Design the vessel, with its attached top closure, for a single-use 0.4 mL desalting column that is spun in a small tube. Heights are in mm above the outlet's tip.

- Carry a porous disc, Ø7.0 × 1.5, with its underside at 8.8. Above it go 0.4 mL of beads and up to 0.1 mL of sample.
- Hang at 21.4 on the rim of a tube with a 9 bore and a 13 outside, and let its air out.
- The outlet is a male Luer to ISO 80369-7: tip Ø3.925 to 3.990, 6% taper, 7.5 long. A socket with a Ø4.295 mouth is pushed on to 6.3.
- The top closure cannot come off the vessel. It holds 0.3 bar, works at under 30 N, and vents when not fully shut.
- A spin at 1,500 × g gives 2 bar at the disc and 19 N on the rim.
- Contact with buffer and ethanol.
- 200,000 a year.

An attached lid suggests one polypropylene moulding with a living hinge. It is moulded open and folded after filling. The web is 0.35 mm thick and yields at the first fold.

The Ø8.6 barrel enters the tube, and a step of Ø11.7 with an air groove rests on its rim. The groove starts 0.2 mm below the step and runs in through the fillet there to the Ø8.6 barrel, so that it opens into the 0.2 mm gap inside the tube. Cut into the step alone, it would let no air out: the 0.2 mm fillet would close it from below out to Ø9.0, where the tube's rim begins. The Ø6.85 seat grips the disc by 0.15 mm, and a ledge and four ribs support it. The Luer tip is Ø3.945.

A thin ring under the lid carries a Ø10.25 bead, which seals in a Ø10.1 land. Three flat catches hold it by faces 30° off the axis. Between the flats the ring can bulge, so it is strained less than under a continuous catch. Above the land, between the flats, the mouth is about Ø10.4 and clears the bead, so an unlatched lid vents.

The bead stands 0.24 mm out from the ring. That is an undercut of 4.7%, which still strips from the mould. A tab opposite the hinge lifts the lid.

The model, in CadQuery:

```python
"""Micro body. Shut: the hinge is folded, and the bead is squeezed to the bore."""

import cadquery as cq
from math import radians, sqrt, tan

DRAFT = 0.6  # degrees
TAPER = 2 * tan(radians(DRAFT))  # the same, on a diameter
LEAD_IN, BREAK, ROOT_R = 0.5, 0.2, 0.3
SHOULDER = 1.3  # thickness of the step that rests on the collection tube
VENT_W, VENT_H = 0.8, 0.25  # groove under the step, for the tube's air
LUER_TAPER = 0.06
STUB_D, STUB_H = 3.945, 7.5  # male Luer, ISO 80369-7
STUB_BORE = 2.4
MICRO_BARREL_Z, MICRO_BARREL_D = 8.3, 8.6  # the barrel enters a 1.5 or 2 mL tube
STEP_Z, RESERVOIR_D = 21.4, 11.8  # the step rests on that tube's rim
FLANGE_D, FLANGE_T, MICRO_RIM_Z = 12.8, 1.3, 29.7
MICRO_WALL, MICRO_SEAT_Z, MICRO_BORE_D = 0.8, 8.8, 7.1
MICRO_MOUTH_D, MICRO_MOUTH_H = 10.4, 1.5  # clears the bead, so that an unlatched lid vents
MICRO_LAND_D, MICRO_LAND_DEPTH = 10.1, 2.3  # the bead seals from this far below the rim
CATCHES, CATCH_D, CATCH_DEPTH, CATCH_H, CATCH_W = 3, 9.8, 2, 0.1, 4  # flats in the mouth, between which the ring can bulge
CATCH_ANGLE = 30  # of the faces by which catch and bead hold
LID_T, TAB_REACH, TAB_D, DISH_D, DISH_DEPTH = 1.1, 8.3, 7, 9.6, 0.25
RING_D, RING_H, RING_WALL, RING_END_WALL = 9.77, 3.1, 0.4, 0.3  # sealing ring, a thin lip
BEAD_D, BEAD_DEPTH, BEAD_H, BEAD_LEAD = 10.25, 2.65, 0.15, 0.3  # its bead, as high as PP strips from a mould
HINGE_X, STRAP_W, STRAP_T, HINGE_T = 9, 4, 0.9, 0.35  # living hinge, which yields when it is first folded
SEAM = 0.02  # the shut lid lies on the rim and its bead presses on the land; drawn just apart
FRIT_D, FRIT_T, FRIT_PRESS = 7, 1.5, 0.15  # porous disc, and its press fit in the seat
SEAT_D = FRIT_D - FRIT_PRESS
LEDGE, SUPPORTS, SUPPORT_W = 0.6, 4, 0.6


def half_section(*outline):
    """Closed wire through (diameter, height) points."""
    return cq.Workplane("XZ").polyline([(d / 2, z) for d, z in outline]).close()


def turned(*outline):
    """Half section revolved about Z."""
    return half_section(*outline).revolve(360, (0, 0, 0), (0, 1, 0))


def rim(part, d, z):
    """The round edge of diameter d at height z."""
    return part.edges("%CIRCLE").filter(
        lambda e: abs(2 * e.radius() - d) < 0.01 and abs(e.Center().z - z) < 0.01)


def frit_seat(z):
    """Outline of the ledge and the seat."""
    return (SEAT_D - 2 * LEDGE, z), (SEAT_D, z), (SEAT_D, z + FRIT_T)


def vent(inner_d, outer_d, z):
    """The groove across the back of a step, and down through the fillet under it."""
    plane = cq.Workplane("XY", origin=(0, 0, z - BREAK))
    groove = plane.box(VENT_W, outer_d / 2 + BREAK, VENT_H + BREAK, centered=(True, False, False))
    return groove.cut(cq.Workplane("XY", origin=(0, 0, z - BREAK)).circle(inner_d / 2).extrude(VENT_H + BREAK))


def ribs(count, width, *outline):
    """Equal ribs round Z, of a section through (diameter, height) points."""
    rib = half_section(*outline).extrude(width / 2, both=True)
    return [rib.rotate((0, 0, 0), (0, 0, 1), 360 / count * (i + 0.5)) for i in range(count)]


def frit_supports(throat_d, throat_z, seat_z):
    """Radial ribs in the funnel, which carry the frit during a spin."""
    return ribs(SUPPORTS, SUPPORT_W, (throat_d, throat_z), (SEAT_D, seat_z - BREAK), (SEAT_D, seat_z), (throat_d + 2 * BREAK, seat_z))


def strap_leaf(z):
    """One leaf of the strap, with its underside at height z."""
    return cq.Workplane("XY", origin=(0, 0, z)).box(HINGE_X, STRAP_W, STRAP_T, centered=(False, True, False))


def micro_barrel():
    """The micro body without its lid."""
    flange_z, catch_z = MICRO_RIM_Z - FLANGE_T, MICRO_RIM_Z - CATCH_DEPTH
    barrel_d0 = MICRO_BARREL_D - TAPER * (STEP_Z - MICRO_BARREL_Z)
    step_d = RESERVOIR_D - TAPER * (flange_z - STEP_Z)
    supports = frit_supports(STUB_BORE + 2 * BREAK, STUB_H + LEAD_IN, MICRO_SEAT_Z)
    back_d = MICRO_MOUTH_D + BREAK
    catches = ribs(CATCHES, CATCH_W, (back_d, MICRO_RIM_Z - LEAD_IN), (CATCH_D, catch_z), (CATCH_D, catch_z - CATCH_H),
                   (back_d, catch_z - CATCH_H - (back_d - CATCH_D) / 2 / tan(radians(CATCH_ANGLE))))
    # Nozzle, barrel, reservoir and flange
    barrel = turned(
        (0, 0), (STUB_D, 0), (STUB_D + LUER_TAPER * STUB_H, STUB_H), (barrel_d0, MICRO_BARREL_Z), (MICRO_BARREL_D, STEP_Z),
        (step_d, STEP_Z), (RESERVOIR_D, flange_z), (FLANGE_D, flange_z), (FLANGE_D, MICRO_RIM_Z), (0, MICRO_RIM_Z))
    barrel = rim(barrel, barrel_d0, MICRO_BARREL_Z).fillet(LEAD_IN)
    barrel = rim(barrel, step_d, STEP_Z).add(rim(barrel, FLANGE_D, flange_z)).fillet(BREAK)
    barrel = rim(barrel, MICRO_BARREL_D, STEP_Z).add(rim(barrel, RESERVOIR_D, flange_z)).fillet(BREAK)
    barrel = rim(barrel, STUB_D, 0).chamfer(BREAK)
    barrel = barrel.cut(vent(MICRO_BARREL_D, RESERVOIR_D, STEP_Z))  # opens into the gap between barrel and tube
    # Lower leaf of the strap
    barrel = barrel.union(strap_leaf(MICRO_RIM_Z - LID_T).edges(">X and >Z").chamfer(LEAD_IN))
    # Outlet, funnel, frit seat, bed, reservoir, sealing land and mouth
    barrel = barrel.cut(turned(
        (0, 0), (STUB_BORE, 0), (STUB_BORE + BREAK, STUB_H + LEAD_IN), *frit_seat(MICRO_SEAT_Z),
        (MICRO_BORE_D, STEP_Z + LEAD_IN), (step_d - 2 * MICRO_WALL - BREAK, STEP_Z + SHOULDER),
        (MICRO_LAND_D, MICRO_RIM_Z - RING_H), (MICRO_LAND_D, MICRO_RIM_Z - MICRO_LAND_DEPTH),
        (MICRO_MOUTH_D - TAPER * (MICRO_MOUTH_H - LEAD_IN), MICRO_RIM_Z - MICRO_MOUTH_H), (MICRO_MOUTH_D, MICRO_RIM_Z - LEAD_IN),
        (MICRO_MOUTH_D + 2 * LEAD_IN, MICRO_RIM_Z), (0, MICRO_RIM_Z)))
    for rib in supports + catches:
        barrel = barrel.union(rib)
    return barrel


def micro_lid(squeeze=0):
    """The lid as it lies on the rim, with its bead squeezed by so much on the diameter."""
    under, top = MICRO_RIM_Z + SEAM, MICRO_RIM_Z + LID_T
    neck = BEAD_DEPTH - (BEAD_D - RING_D) / 2 / tan(radians(CATCH_ANGLE))
    root_d, root_bore, end_d = RING_D + TAPER * neck, RING_D - 2 * RING_WALL - BREAK, BEAD_D - BEAD_LEAD
    ring = [(root_d + 2 * ROOT_R, 0), (root_d, ROOT_R), (RING_D, neck), (BEAD_D, BEAD_DEPTH), (BEAD_D, BEAD_DEPTH + BEAD_H),
            (end_d, RING_H), (end_d - 2 * RING_END_WALL, RING_H), (RING_D - 2 * RING_WALL, neck), (root_bore, 0)]
    # Disc drawn out to a lifting tab
    disc_r, tab_r = FLANGE_D / 2, TAB_D / 2
    tab_x = tab_r - TAB_REACH
    nx = (disc_r - tab_r) / tab_x  # normal of the straight sides, tangent to both circles
    ny = sqrt(1 - nx**2)
    lid = (
        cq.Workplane("XY", origin=(0, 0, under))
        .moveTo(disc_r * nx, disc_r * ny)
        .threePointArc((disc_r, 0), (disc_r * nx, -disc_r * ny))
        .lineTo(tab_x + tab_r * nx, -tab_r * ny)
        .threePointArc((-TAB_REACH, 0), (tab_x + tab_r * nx, tab_r * ny))
        .close()
        .extrude(top - under)
        .faces(">Z").edges().fillet(BREAK)
    )
    # Upper leaf of the strap
    lid = lid.union(strap_leaf(top - STRAP_T).edges(">X and <Z").chamfer(LEAD_IN))
    # Dished top
    lid = lid.cut(turned((0, top), (DISH_D, top), (DISH_D - LEAD_IN, top - DISH_DEPTH), (0, top - DISH_DEPTH)))
    # Sealing ring; its bead snaps under the catches
    lid = lid.union(turned(*[(d - squeeze * min(depth / BEAD_DEPTH, 1), under - depth) for d, depth in ring]))
    return rim(lid, root_bore, under).fillet(ROOT_R)


barrel, lid = micro_barrel(), micro_lid(BEAD_D - MICRO_LAND_D + 2 * SEAM)
hinge = (
    cq.Workplane("XZ", origin=(HINGE_X, 0, MICRO_RIM_Z))
    .moveTo(0, -LID_T)
    .threePointArc((LID_T, 0), (0, LID_T))
    .lineTo(0, LID_T - HINGE_T)
    .threePointArc((LID_T - HINGE_T, 0), (0, HINGE_T - LID_T))
    .close()
    .extrude(STRAP_W / 2, both=True)
)

result = barrel.union(hinge).union(lid)
```
